If someone forces a pipette's dial while it is locked or at its end, the drive must slip and recover by itself. You are designing the sliding half of that clutch.

Measure down, in mm, from the face of the hub above, which the user turns:
- The hub's face has eight radial V-notches, 2 wide and 0.85 deep, out to a radius of 6.
- A lock wheel below takes the drive through two opposite slots, 50.6° wide, between radii 4.8 and 6.0, from 12.5 to 15.0.
- A spring, 9.4 outside and 13.4 long when free, 2.34 N/mm, stands at 13.0 and pushes this part up against the hub. It should give about 9 N.

A 7 mm spindle passes through the middle, and the bore around is 12.1 at its narrowest. Slip is wanted at about 100 N·mm, still to be tested. The pipette is autoclaved at 121 °C; 20,000 are made a year.

To slip, the ring must drop 0.85 mm while it still drives the wheel below. It is therefore a ring with eight ramps on top and two long legs underneath, which slide in the wheel's slots.

The ramps rise 0.85 mm over 1 mm, equally steep both ways, so the clutch gives way in either direction and drops in again every 45°. The ring is 3.5 mm thick. That leaves the spring 9.5 mm, and 3.9 × 2.34 = 9.1 N.

The legs are 10.8 mm long and stand 1.8 mm deep in the slots at rest. They lie as far out as the bore allows, because a larger radius means less side force and so less friction against sliding. At 100 N·mm each carries 100 / (2 × 5.4) = 9.3 N, which bends its root to about 26 MPa. The spring fits between them.

PEEK takes this bending, rubs dry on the ramps and stands steam. The ring is moulded, with ramps in one half of the tool and legs in the other.

The part in CadQuery (millimetres):

```python
"""Clutch ring. z points up from the ring's underside; the hub's face, the brief's datum, is at z = 3.5."""

from math import cos, radians, sin
import cadquery as cq

DRAFT = 0.6
SPINDLE_D = 7
CLUTCH_L = 3.5
CLUTCH_R = 5.9
RAMPS = 8
RAMP_W = 2
RAMP_RISE = 0.85
DRIVE_R, DRIVE_ANGLE, DRIVE_L = 4.85, 25, 10.8  # the clutch ring's legs in the lock wheel


def profile(*points):
    """The half section (r, z) of a round piece."""
    return cq.Workplane("XZ").polyline(points).close()


def wedge(z, half_angle, toward=-90):
    """A sector about the axis, reaching past the ring."""
    corners = [(30 * cos(radians(toward + a)), 30 * sin(radians(toward + a))) for a in (-half_angle, 0, half_angle)]
    return cq.Workplane("XY", origin=(0, 0, z)).polyline([(0, 0), *corners]).close()


def spaced(count, first=0):
    return [first + k * 360 / count for k in range(count)]


def ramps(body, z):
    """The clutch's face teeth."""
    tooth = (
        cq.Workplane("YZ", origin=(3, 0, 0))
        .polyline([(-RAMP_W / 2, z), (RAMP_W / 2, z), (0, z + RAMP_RISE)])
        .close()
        .extrude(4)
    )
    for angle in spaced(RAMPS, 180 / RAMPS):
        body = body.union(tooth.rotate((0, 0, 0), (0, 0, 1), angle))
    return body


# Its ramps give way when the dial is locked or at its end. It drives by two legs, far enough out to slide
# under load
ring = ramps(cq.Workplane("XY").circle(CLUTCH_R).extrude(CLUTCH_L), CLUTCH_L)
ring = ring.intersect(cq.Workplane(obj=cq.Solid.makeCone(CLUTCH_R, CLUTCH_R - 0.1, CLUTCH_L + 1)))
ring = ring.cut(cq.Workplane("XY").circle(SPINDLE_D / 2 + 0.1).extrude(CLUTCH_L + 1))

skirt = profile(
    (DRIVE_R, 0), (DRIVE_R + 0.12, -DRIVE_L), (CLUTCH_R - 0.12, -DRIVE_L), (CLUTCH_R, 0)
).revolve(360, (0, 0, 0), (0, 1, 0))
for angle in spaced(2, 90):
    ring = ring.union(skirt.intersect(wedge(0, DRIVE_ANGLE, angle).extrude(-DRIVE_L, taper=DRAFT)))

result = ring
```
